The arms of a scissor lift are rectangular steel tubes, 80 x 40 mm outside with 5 mm walls and 5 mm inner corner radii, sawn square at both ends. This part closes an end flush, so that dirt and damp stay out of the tube and no sharp rim is left where hands reach in for service. A 50 mm boss or axle crosses the tube 36 mm from its end, so 11 mm of depth are free. Nothing bears on the part, the lift works indoors, and 320 are needed a year.

The part only closes a hole, so a flat blank is enough. It is laser-cut from S355, which welds to a structural steel tube without trouble. The tube is 30 x 70 mm inside. The blank is 28 x 68 mm with 7 mm corners. A blank of 29.8 x 69.8 mm with the tube's own 5 mm corner radius would leave 0.1 mm on each side of a tube at its nominal size. That is too tight for tube as it is delivered: with the outside 0.5 mm under size and the walls 10% too thick, the tube is only 39.5 - 11 = 28.5 mm wide inside, and such a blank would be 1.3 mm too wide to go in. The smaller one drops in by hand, once any weld seam inside the tube's mouth is filed back, and the gap of 1 mm on each side, or just under 2 mm in the widest tube, can still be welded over. At the corners the gap is 2.2 mm, or about 4 mm in the widest tube with the sharpest corners, so they are filled first with short beads. With no load to carry, 3 mm of thickness is enough to take the weld, and it uses little of the 11 mm in front of the boss. The blank is the same both ways up, so it cannot be put in wrongly.

The part in CadQuery (millimetres):

```python
"""Arm plug."""

import cadquery as cq

ARM_W = 40
ARM_H = 80
ARM_WALL = 5
PLUG_T = 3
PLUG_PLAY = 2  # the tube may be 1.5 narrower inside than its nominal size
PLUG_R = 7  # clears the roundest corners inside the tube

w = ARM_W
h = ARM_H
wall = ARM_WALL

plug = (
    cq.Workplane("XY")
    .workplane(offset=-PLUG_T)
    .rect(w - 2 * wall - PLUG_PLAY, h - 2 * wall - PLUG_PLAY)
    .extrude(PLUG_T)
    .edges("|Z")
    .fillet(PLUG_R)
)

result = plug
```
